An oil-filled transformer sends its oil to a cooler through DN80 pipes. This part seals each pipe end, against a blank in transport and against the cooler's flange in service.

- The pipe's flange has a round recess, 124 mm across and 3.2 mm deep, with an 89.1 mm hole in its middle. The pipe's bore is 80.9 mm and must stay clear.
- The other flange is flat. Six M12 bolts on a 160 mm circle draw the two faces together until metal meets metal.
- Mineral oil, −10 to 85 °C, up to 2 bar.
- It must drop into the recess without stretching.
- 240 a year.

Since the flanges meet metal to metal, the recess sets the squeeze and only the sheet's thickness is left to choose. Nitrile stands mineral oil at 85 °C. A 4 mm sheet in 3.2 mm is squeezed by a fifth.

The outside is 122 mm, 1 mm clear of the recess's wall all round, so it drops in and the wall then backs it against the pressure. The bore is 92 mm, so the whole ring starts on the recess's floor, outside the 89.1 mm hole. Rubber keeps its volume: once the ring has filled out to the wall, its inner edge bulges to about 86 mm, still clear of the 80.9 mm bore.

It is a plain flat ring, contour-cut from sheet. 240 a year do not call for a die of their own.

CAD program (FreeCAD, mm):

```python
"""Header gasket."""

import FreeCAD as App
import Part
from FreeCAD import Vector

SEAL = 4
SEAT_PLAY = 2  # a gasket is so much smaller than the rebate that sets its squeeze
HEADER_SEAT = (124, 92)


def disc(d, t, bore):
    """A ring on z = 0."""
    return Part.makeCylinder(d / 2, t).cut(Part.makeCylinder(bore / 2, t))


seat = HEADER_SEAT

result = disc(seat[0] - SEAT_PLAY, SEAL, seat[1])
Part.show(result)
```
